- Carries the flux and the cast cage of a four-pole, 60 Hz cage motor for a hoist: 3 kW at 1,700 rpm, 37 Nm peak.
- Stator: bore 110 mm, length 88 mm, 36 slots. The air gap is set at 0.4 mm a side, and the core lines up with the stator's ends.
- Shaft: seat of 32.06 mm, pressed in, with a collar of 36 mm at one end.
- Cage: 28 bars of about 69 mm² each, cast in place under pressure. Its end rings cover both end faces from 42 to 108.4 mm diameter.
- The bars are that large because the cage is of A380, which conducts less well than pure aluminium.
- No cast metal may get into the air gap.
- We need 3,000 a year.

The flux in the rotor alternates, and in solid steel it would drive eddy currents. So the core is a stack of 176 stamped sheets, each 0.5 mm thick, interlocked in the die so that the stack can be handled and cast through.

The outside is 109.2 mm, which leaves the 0.4 mm gap. The bore is 32 mm, 0.06 mm under the shaft's seat.

The slots have to hold large bars without starving the teeth between them. They therefore taper, from 5.5 mm wide near the rim to 2.5 mm at the inner end, and the teeth stay about 6 mm wide all the way. Slots with parallel sides of 5.5 mm would cut the teeth to 2.9 mm at the inner end.

Each slot is closed toward the air gap by a bridge of 0.65 mm. It keeps the molten alloy inside during casting. Both slot ends are round.

Straight slots would tend to cog against the stator's slots as the motor starts. The stack is therefore skewed by one stator slot, 10° from end to end: the die turns each sheet by 0.057° on the one before. The cage's bars take the same skew as they are cast, and the cage's designer is asked to draw them with it, right-handed like the slots.

CAD program (build123d, mm):

```python
"""Rotor core."""

from math import hypot
from build123d import *

CORE = (-170, -82)
STATOR_BORE = 110
AIR_GAP = 0.4
BARS = 28
BAR_ENDS = [(51.2, 5.5), (37.5, 2.5)]
CORE_SEAT = 32
SKEW = 10  # degrees from end to end: one of the stator's 36 slots
CUT = Mode.SUBTRACT
ORIGIN = ((0, 0),)


def outline(points):
    """A polygon; a third number rounds that corner."""
    if sum(a[0] * b[1] - a[1] * b[0] for a, b in zip(points, [*points[1:], points[0]])) < 0:
        points = points[::-1]
    face = Face(Wire.make_polygon([p[:2] for p in points]))
    for x, y, radius in (p for p in points if len(p) == 3):
        face = face.fillet_2d(radius, [min(face.vertices(), key=lambda v: hypot(v.X - x, v.Y - y))])
    return Sketch([face])


def disc(d, centre=(0, 0)):
    with BuildSketch() as sketch:
        with Locations(centre):
            Circle(d / 2)
    return sketch.sketch


def pad(sketch, start, end, mode=Mode.ADD, plane=Plane.XY):
    extrude(plane.offset(start) * sketch, end - start, dir=plane.z_dir, mode=mode)


def boss(d, start, end, places=ORIGIN, plane=Plane.XY, mode=Mode.ADD):
    with BuildSketch() as sketch:
        with Locations(*places):
            Circle(d / 2)
    pad(sketch.sketch, start, end, mode, plane)


def hole(d, start, end, places=ORIGIN, plane=Plane.XY):
    boss(d, start, end, places, plane, CUT)


def rotor_bars():
    (outer, wide), (inner, narrow) = BAR_ENDS
    with BuildSketch() as bar:
        add([outline([(outer, wide / 2), (inner, narrow / 2), (inner, -narrow / 2), (outer, -wide / 2)]), *[disc(d, (r, 0)) for r, d in BAR_ENDS]])
    with BuildSketch() as sketch:
        with PolarLocations(0, BARS):
            add(bar.sketch)
    return sketch.sketch


def skewed_bars():
    """The bars, turned by the skew from one end of the core to the other."""
    start, end = CORE
    return [Solid.extrude_linear_with_rotation(bar, (0, 0, start), (0, 0, end - start), SKEW) for bar in (Pos(0, 0, start) * rotor_bars()).faces()]


with BuildPart() as part:
    boss(STATOR_BORE - 2 * AIR_GAP, *CORE)
    hole(CORE_SEAT, *CORE)
    add(skewed_bars(), mode=CUT)

result = part.part
```
